Each drive wheel of a small floor robot is geared down in three equal 4:1 steps on shafts 18 mm apart. The two middle shafts each carry this compound gear, and one design must serve both.

- Mating teeth: module 0.6, 20°. The 12-tooth pinions have a profile shift of +0.3, the 48-tooth gears −0.3.
- The last 48-tooth gear is 4.7 mm wide and may carry 0.3 N m.
- Each gear turns on a fixed 2 mm steel pin. Taking the large gear's outer face as zero, the pin's boss, 4.6 mm across, reaches in to 1.2 mm, and a stop on the far side stands at 7.6 mm.
- The faster shaft turns at about 1,400 rpm, with grease at assembly only.
- 480,000 a year.

Running on a plain steel pin with grease only once calls for acetal, and 480,000 a year calls for moulding both sets of teeth in one piece.

The small teeth decide the size. The last gear's 0.3 N m at a 14.4 mm pitch radius is 21 N. Over 4.7 mm of face, with a form factor of about 0.3, that is 21 / (4.7 × 0.6 × 0.3) = 25 MPa, which acetal takes. The pinion is 5 mm long so that it covers the whole mating face. The teeth of the 48-tooth wheel carry a quarter of that force, and it is 2.5 mm wide.

The bore is 2.15 mm. A recess 5.1 mm across and 1.3 mm deep takes the pin's boss, and the overall length of 7.5 mm leaves 0.1 mm to the far stop. A ring-shaped hollow thins the web to about 1.4 mm, and the gate sits in it, clear of the running faces.

The model, in CadQuery:

```python
"""Cluster gear."""

from math import acos, cos, degrees, pi, radians, sin, sqrt, tan
import cadquery as cq

SIDES = (-1, 1)  # the two flanks of a tooth
MODULE, PINION, GEAR, SHIFT, BACKLASH = 0.6, 12, 48, 0.3, 0.12
FACE = 2.5
CLUSTER_L = 7.5
PIN_BOSS, PIN_BOSS_IN = 4.6, 1.3  # it reaches into its gear, so that the pin's seat is long enough


def polar(r, angle):
    return r * cos(radians(angle)), r * sin(radians(angle))


def toothed(teeth, shift, z=0):
    """Involute teeth of 20 degrees, the first on +x."""
    pitch = MODULE * teeth / 2
    base, tip, root = pitch * cos(radians(20)), pitch + MODULE * (1 + shift), pitch - MODULE * (1.25 - shift)
    involute = lambda r: sqrt(r * r / base**2 - 1) - acos(base / r)
    half = lambda r: degrees(
        (MODULE * (pi / 2 + 2 * shift * tan(radians(20))) - BACKLASH / 2) / (2 * pitch)
        + involute(pitch)
        - involute(max(r, base))
    )
    low = max(root, base)
    radii = (low, (2 * low + tip) / 3, tip)
    profile = cq.Workplane("XY", origin=(0, 0, z)).moveTo(*polar(low, -half(low)))
    for k in range(teeth):
        a, b = 360 * k / teeth, 360 * (k + 1) / teeth
        up, down = ([polar(r, a + s * half(r)) for r in radii] for s in SIDES)
        profile = profile.threePointArc(up[1], up[2]).lineTo(*down[2]).threePointArc(down[1], down[0])
        if root < base:
            profile = profile.lineTo(*polar(root, a + half(low) + 1)).lineTo(*polar(root, b - half(low) - 1))
        profile = profile.lineTo(*polar(low, b - half(low)))
    return profile.close()


def big_gear(face):
    recess = cq.Workplane("XY").circle(23 / 2).circle(10.5 / 2).extrude(0.45 * face)
    return toothed(GEAR, -SHIFT).extrude(face).rotate((0, 0, 0), (0, 0, 1), 180 / GEAR).cut(recess)


pinion = toothed(PINION, SHIFT, FACE).extrude(CLUSTER_L - FACE)
bore = cq.Workplane("XY", origin=(0, 0, -1)).circle(2.15 / 2).extrude(9)
boss_seat = cq.Workplane("XY").circle((PIN_BOSS + 0.5) / 2).extrude(PIN_BOSS_IN)

result = big_gear(FACE).union(pinion).cut(bore).cut(boss_seat)
```
